At a robot figure's waist, a plastic belt sits on top of the skirt, and a 40 mm square steel column passes up through both. We need the piece inside the belt that keeps belt and skirt centred on the column and fixes the belt to the skirt.

From the column's axis: the belt, of ABS, has a recess in its underside, 135 mm in diameter and 6 mm deep. The skirt's top ring has four pilot holes for 3.5 mm tapping screws at 57 mm radius, to the front, back, left and right. The belt is lowered over the column from its top. On the way it passes a cable bushing on the column's rear face, 22 mm across and 1.5 mm proud, with leads coming out of it. Sideways force is a 50 N push at the waist. The column must stay free to slide as the skirt grows in the warm. Yearly need: 200.

All the openings run straight through, so this is a flat disc, routed from 6 mm ABS sheet. A 3 mm cutter fits the smallest inner corners, of 2 mm radius, and the screw holes. It must not be laser-cut: ABS melts and chars at the edge, and its fumes contain hydrogen cyanide. The thickness fills the belt's recess, and like material bonds well to the belt.

The disc is 134.7 mm across, which leaves 0.15 mm all round for adhesive. The column's hole is 40.8 mm square: 0.4 mm of play on each side centres the figure and still lets it slide. Even on the rear edge, of which a cable slot leaves about 12 mm to bear, a 50 N push is only 0.7 MPa.

At the rear the square opens into a slot 24 mm wide that reaches 34 mm from the axis. The bushing's 22 mm head and its leads pass through it while the belt comes down.

The four screw holes are 4.5 mm for 3.5 mm screws, so the belt can be shifted by half a millimetre before it is tightened. Between the slot and the rear screw about 20 mm of sheet remains.

The model, in CadQuery:

```python
"""Belt web. Bonded in the belt; it centres the figure on the column."""

import math
import cadquery as cq

CLEAR = {3: 3.4, 4: 4.5, 5: 5.5, 6: 6.6, 8: 9}  # clearance holes, ISO 273 medium
GLUE = 0.15  # bond line
WALL = 2.5
BELT_R = 71
BELT_PLAY = 1
BATTEN_T = 6
BELT_SCREW_R = 57
COLUMN_W = 40
PORT_D = 18


def polar(radius, count, start=0):
    return [(radius * math.cos(a), radius * math.sin(a)) for a in (math.radians(start + 360 * k / count) for k in range(count))]


BELT_SCREWS = polar(BELT_SCREW_R, 4)
BELT_SEAT = BELT_R - WALL - BELT_PLAY

column = cq.Workplane("XY").rect(COLUMN_W + 0.8, COLUMN_W + 0.8).extrude(BATTEN_T).edges("|Z").fillet(2)

# passes the column's bushing and its leads
port = (
    cq.Workplane("XY")
    .center(0, COLUMN_W / 2)
    .rect(PORT_D + 6, PORT_D + 10)
    .extrude(BATTEN_T)
    .edges("|Z")
    .fillet(4)
)

web = (
    cq.Workplane("XY")
    .circle(BELT_SEAT - GLUE)
    .pushPoints(BELT_SCREWS)
    .circle(CLEAR[4] / 2)
    .extrude(BATTEN_T)
    .cut(column)
    .cut(port)
)

result = web
```
